- Design the housing of a 6 N m (16 N m peak) wheel motor for a robot cart. It holds the stator and front bearing and carries the motor on its gearbox.
- Datum: the gearbox's face; distances run back from it.
- Gearbox: 80 mm pilot bore, 5 mm deep; four M8 threads on a 160 mm circle, at 45° to the upright.
- Front bearing 6205 (52 × 15 mm), from 4 to 19 mm; it must locate the rotor. The shaft passes forward through it. A wave washer behind the rear bearing presses the rotor forward with 100 N.
- Stator: 115 mm across, from 30 to 80 mm, bonded in; its windings reach 6.5 mm further at both ends.
- End shield: closes the rear at 115 mm, with a 115 mm spigot 5 mm long and four M5 screws on a 127.5 mm circle.
- Cable: leaves upward through an M25 × 1.5 gland.
- The stator's heat must get out. The housing may not reach beyond 95 mm from the axis.
- 600 a year.

The stator gives off its heat through its outside, so the housing is aluminium 6061-T6, which conducts it well. At 600 a year it is turned from bar.

The air gap depends on bearing and stator sharing one axis. Both seats, and the bore for the shield's spigot, open to the rear, so one clamping turns all three. The bearing seat is 0.01 mm under 52 mm, to hold the ring tight when cold, with a shoulder at its front. Over 52 mm, aluminium grows by 0.0006 mm per kelvin more than the steel ring, so the grip is gone once both are about 17 K warmer. From then on only the wave washer's 100 N keeps the ring on its shoulder and locates the rotor; a harder push rearward would shift it.

The body is 140 mm across. Its 12.5 mm wall takes the M5 threads in its rear face and gives the gland its thread. The gland sits 96 mm back, in the space between stator and shield. The round body falls away by 1.5 mm under the sides of the gland's 29 mm hexagon, so the gland seats on a spot face, 34 mm across and 2.1 mm deep, which leaves 10.4 mm of wall for the thread.

At the front, a 4 mm pilot centres the housing in the gearbox. A flange of 175 mm, 12 mm thick, takes four M8 screws from behind, and their heads just clear the body. At 87.5 mm from the axis it stays within the limit.

The part in build123d (millimetres):

```python
"""Motor housing. The gearbox's face lies at z = 233, and z falls toward the rear; y is up."""

import math
from build123d import *

RUNNING = 0.04
BALL_GRIP = 0.01
GEAR_BACK = 233
MOTOR_D, MOTOR_FLANGE, MOTOR_FLANGE_T, MOTOR_PCD, MOTOR_PILOT, MOTOR_BACK = 140, 175, 12, 160, 80, 118
GLAND_AT = 137
GLAND_D = 25
GLAND_FACE, GLAND_SINK = 34, 2.1  # spot face under the gland's hexagon: diameter, depth
STATOR_D = 115
STACK = (153, 203)
MOTOR_BEARING, MOTOR_BEARINGS_AT = (25, 52, 15), (111, 214)  # 6205
SHIELD_PCD = 127.5
SHIELD_TAP = (12, 15)
CLEAR = {3: 3.4, 4: 4.5, 5: 5.5, 6: 6.6, 8: 9, 10: 11, 16: 17.5}  # ISO 273, medium


def sin(degrees):
    return math.sin(math.radians(degrees))


def cos(degrees):
    return math.cos(math.radians(degrees))


def tan(degrees):
    return math.tan(math.radians(degrees))


def circle_of(diameter, count, first=0):
    return [(diameter / 2 * cos(first + 360 * k / count), diameter / 2 * sin(first + 360 * k / count)) for k in range(count)]


def turned(profile, lead_in=0.6):
    """The half section of a turned piece from its (diameter, z) corners, with a lead-in at each square outside corner."""
    corners = [Vector(d / 2, z) for d, z in profile]
    sense = sum(a.cross(b).Z for a, b in zip(corners, corners[1:] + corners[:1]))
    points = []
    for k, here in enumerate(corners):
        before, after = here - corners[k - 1], corners[(k + 1) % len(corners)] - here
        outside = before.cross(after).Z * sense > 0 and abs(before.normalized().dot(after.normalized())) < 0.2
        if lead_in and here.X and outside and min(before.length, after.length) > 2.2 * lead_in:
            points += [here - before.normalized() * lead_in, here + after.normalized() * lead_in]
        else:
            points.append(here)
    with BuildSketch(Plane.XZ, mode=Mode.PRIVATE) as section:
        Polygon(*(points if sense > 0 else points[::-1]), align=None)
    return section.sketch


def revolved(profile, lead_in=0.6):
    with BuildPart(mode=Mode.PRIVATE) as body:
        revolve(turned(profile, lead_in), Axis.Z)
    return body.part


def blind_hole(diameter, tap_drill, thread, depth):
    """What a drill and a tap take away under z = 0; the thread stands at its major diameter."""
    step = [(diameter, -thread), (tap_drill, -thread)] if tap_drill < diameter else []
    return revolved([(0, 0), (diameter, 0), *step, (tap_drill, -depth), (0, -depth - tap_drill / 2 / tan(59))], 0)


SHIELD_SCREWS = circle_of(SHIELD_PCD, 4, 45)

seat, wall, flange, nose = MOTOR_BEARING[1] - BALL_GRIP, MOTOR_BEARINGS_AT[1], GEAR_BACK - MOTOR_FLANGE_T, GEAR_BACK + 4
stator, pilot, shoulder = STATOR_D + 0.05, MOTOR_PILOT - RUNNING, wall + MOTOR_BEARING[2]
with BuildPart() as housing:
    revolve(turned([(44, nose), (pilot, nose), (pilot, GEAR_BACK), (MOTOR_FLANGE, GEAR_BACK), (MOTOR_FLANGE, flange), (MOTOR_D, flange), (MOTOR_D, MOTOR_BACK), (stator, MOTOR_BACK),
                    (stator, STACK[1]), (STATOR_D - 5, STACK[1]), (STATOR_D - 5, wall), (seat, wall), (seat, shoulder), (44, shoulder)]), Axis.Z)
    with Locations(*[(x, y, GEAR_BACK) for x, y in circle_of(MOTOR_PCD, 4, 45)]):
        Hole(CLEAR[8] / 2, MOTOR_FLANGE_T)
    with Locations(*[Pos(x, y, MOTOR_BACK) * Rot(180, 0, 0) for x, y in SHIELD_SCREWS]):
        add(blind_hole(5, 4.2, *SHIELD_TAP), mode=Mode.SUBTRACT)  # M5
    with Locations(Pos(0, MOTOR_D / 2, GLAND_AT) * Rot(90, 0, 0)):
        Cylinder(GLAND_D / 2, MOTOR_D / 4, mode=Mode.SUBTRACT)  # M25 x 1.5
        Cylinder(GLAND_FACE / 2, 2 * GLAND_SINK, mode=Mode.SUBTRACT)  # half of it lies outside the body

result = housing.part
```
